Carries the slow-down and limit sensors at one end of a linear axis. Both ends of two axes need one, 800 a year; a single part number is wanted, although the two ends are mirror images.

- Datum: the rail's middle lengthwise, its underside, and its side face.
- Rail: a side slot for M5 nuts, 13 mm up.
- Sensors: forks centred at 195 and 248 mm, 21 mm up. Each has two M3 screws, 11.5 mm nearer the middle, at 17.5 and 24.5 mm up. The sensor base is 4.5 mm thick and the screws are 8 mm long.
- Fork: its slot begins 6.5 mm above the sensor's seat and ends at 14.
- Passing vane: its edge is 12.5 mm from the rail's side.
- Room: the carriage passes 30 mm up; a foot ends at 170 mm.
- Loads are negligible.

Mirror-image ends and one part number suggest a flat plate with no front or back. It is laser cut from 5052, 96 × 20 mm, then drilled and tapped. The M3 threads go right through, so the plate is simply turned over for the other end.

The 4 mm thickness does two jobs. The sensor screws reach 3.5 mm into it, so they grip without touching the rail. It also puts the bottom of the fork's slot 10.5 mm from the rail, which leaves the vane 2 mm of clearance.

Two 5.5 mm holes at 210 and 267 mm take the slot screws. One lies between the sensors and one beyond them, so both stay in reach with the sensors fitted. The plate runs from 177 to 273 mm, clear of the foot, and its top edge is 27.5 mm up, under the carriage.

The part in build123d (millimetres):

```python
"""Sensor plate. Carries the two sensors of one end, and is turned over for the other; x from the profile's middle, y up from its underside."""

from build123d import *

CLEARANCE = {3: 3.4, 4: 4.5, 5: 5.5}
SIDE_SLOT_Z = 13
SLOW_AT, LIMIT_AT = 150, 203    # the slow-down sensor at the minus end is also home
VANE_Z = 21
FLAG_L = 90
SENSOR_X = [at + FLAG_L / 2 for at in (SLOW_AT, LIMIT_AT)]
SENSOR_HOLE_X, SENSOR_HOLE_SPAN = 11.5, 7
SENSOR_PLATE_X, SENSOR_PLATE_Z, SENSOR_PLATE_T, SENSOR_SCREW_X = (177, 273), (7.5, 27.5), 4, (210, 267)
SIDES = (-1, 1)
CUT = Mode.SUBTRACT
SENSOR_HOLES = [(x - SENSOR_HOLE_X, VANE_Z + s * SENSOR_HOLE_SPAN / 2) for x in SENSOR_X for s in SIDES]

with BuildPart() as plate:
    with BuildSketch():
        with Locations((sum(SENSOR_PLATE_X) / 2, sum(SENSOR_PLATE_Z) / 2)):
            RectangleRounded(SENSOR_PLATE_X[1] - SENSOR_PLATE_X[0], SENSOR_PLATE_Z[1] - SENSOR_PLATE_Z[0], 1.5)
        with Locations([(x, SIDE_SLOT_Z) for x in SENSOR_SCREW_X]):
            Circle(CLEARANCE[5] / 2, mode=CUT)
        with Locations(SENSOR_HOLES):
            Circle(3 / 2, mode=CUT)
    extrude(amount=SENSOR_PLATE_T)

result = plate.part
```
